Under a robot's hood, this bracket holds up the panel where the cable conduit arrives. Datum: forearm roof at z = 0, elbow axis at x = 0, y across.
- Roof: M4 threads at (49, ±34), in a strip free from x = 42 to 61.6. A motor stands behind it up to x = 40, another ahead from x = 66.
- User panel: underside at z = 185.5, M4 screws from above at (49, ±14).
- Hood walls: 45 mm from the centreline up to z = 110, 30 mm at the panel.
- Ten leads, up to 6 mm thick, cross forward between z = 100 and 160.
- It carries a circuit board on the elbow side (four press-in standoffs for 4.2 mm holes, 44 x 24 mm, centred at z = 72) and an M4 earth stud at y = -25, z = 96.
- A hand may push the panel with 100 N along the arm.
- 500 a year.

Only a strip under 20 mm wide is free between the motors, so the bracket is an upright plate with a short lip at each end. I laser-cut it from 4 mm S235 and bend it twice. Steel also takes the press-in standoffs and the earth stud.

The lips are 18 mm long and point to the elbow, from x = 43 to 61. The foot has two clearance holes; the head is tapped M4, so the panel is screwed on from above.

The plate is 80 mm wide up to z = 110 and tapers to 56 mm at 170, to follow the hood. A window 34 x 70 mm, centred at z = 131, passes the leads.

A 100 N push bends the foot with 100 × 185.5 = 18,550 N mm. Across its two screw holes, (80 - 2 × 4.5) × 4² / 6 = 189 mm³ gives 98 N/mm². Beside the window's lower end it is at most 73 N/mm². Both are well under the steel's 235.

Holes are drilled after bending, so that foot, head and board match their neighbours.

CAD program (CadQuery, mm):

```python
"""Harness bracket."""

import cadquery as cq


def corners_of(length, width):
    return [(sx * length / 2, sy * width / 2) for sx in (-1, 1) for sy in (-1, 1)]


def shifted(points, dx, dy=0.0):
    return [(x + dx, y + dy) for x, y in points]


CLEAR = {3: 3.4, 4: 4.5, 5: 5.5, 6: 6.6, 8: 9.0, 10: 11.0}
PANEL_T = 4
WINDOW_R = 8
BOARD_BOLT_POINTS = corners_of(44, 24)
STANDOFF_D = 4.2
EARTH_M = 4
COVER_WALL = 2.5
CREST_H = 192
USER_PANEL_Z = CREST_H - COVER_WALL - PANEL_T
BRACKET_T, BRACKET_R, BRACKET_X, BRACKET_LIP, BRACKET_FOOT_W, BRACKET_HEAD_W = 4, 4, 61, 18, 80, 56
BRACKET_TAPER, BRACKET_WINDOW, BRAKE_BOARD_Z, BRACKET_EARTH = (110, 170), (131, 70, 34), 72, (-25, 96)
BRACKET_BOLT_M, BRACKET_BOLT_POINTS = 4, [(49, -34), (49, 34)]
USER_PANEL_BOLT_M, USER_PANEL_BOLT_POINTS = 4, [(49, -14), (49, 14)]

BRACKET_STANDOFFS = shifted(BOARD_BOLT_POINTS, 0, BRAKE_BOARD_Z)


def bracket_web(z0, z1):
    """The bracket seen along the arm, as (y, z), from z0 to z1."""
    half = [(BRACKET_FOOT_W / 2, z0), (BRACKET_FOOT_W / 2, BRACKET_TAPER[0]), (BRACKET_HEAD_W / 2, BRACKET_TAPER[1]), (BRACKET_HEAD_W / 2, z1)]
    window = (
        cq.Workplane("YZ")
        .center(0, BRACKET_WINDOW[0])
        .rect(BRACKET_WINDOW[2], BRACKET_WINDOW[1])
        .extrude(2 * BRACKET_X)
        .edges("|X")
        .fillet(WINDOW_R)
    )
    return (
        cq.Workplane("YZ")
        .polyline(half + [(-y, z) for y, z in reversed(half)])
        .close()
        .extrude(2 * BRACKET_X)
        .cut(window)
    )


channel = (
    cq.Workplane("XZ")
    .moveTo(BRACKET_X - BRACKET_T - 2 * BRACKET_LIP, BRACKET_T)
    .rect(2 * BRACKET_LIP, USER_PANEL_Z - 2 * BRACKET_T, centered=False)
    .extrude(BRACKET_FOOT_W, both=True)
    .edges("|Y and >X")
    .fillet(BRACKET_R)
)

bracket = (
    cq.Workplane("XZ")
    .moveTo(BRACKET_X - BRACKET_LIP, 0)
    .rect(BRACKET_LIP, USER_PANEL_Z, centered=False)
    .extrude(BRACKET_FOOT_W, both=True)
    .edges("|Y and >X")
    .fillet(BRACKET_R + BRACKET_T)
    .cut(channel)
    .intersect(bracket_web(0, USER_PANEL_Z))
)

foot = cq.Workplane("XY", origin=(0, 0, BRACKET_T))
head = cq.Workplane("XY", origin=(0, 0, USER_PANEL_Z))
web = cq.Workplane("YZ", origin=(BRACKET_X, 0, 0))

bracket = bracket.copyWorkplane(foot).pushPoints(BRACKET_BOLT_POINTS).hole(CLEAR[BRACKET_BOLT_M], BRACKET_T)
bracket = bracket.copyWorkplane(head).pushPoints(USER_PANEL_BOLT_POINTS).hole(USER_PANEL_BOLT_M, BRACKET_T)
bracket = bracket.copyWorkplane(web).pushPoints(BRACKET_STANDOFFS).hole(STANDOFF_D, BRACKET_T)
bracket = bracket.copyWorkplane(web).pushPoints([BRACKET_EARTH]).hole(EARTH_M, BRACKET_T)

result = bracket
```
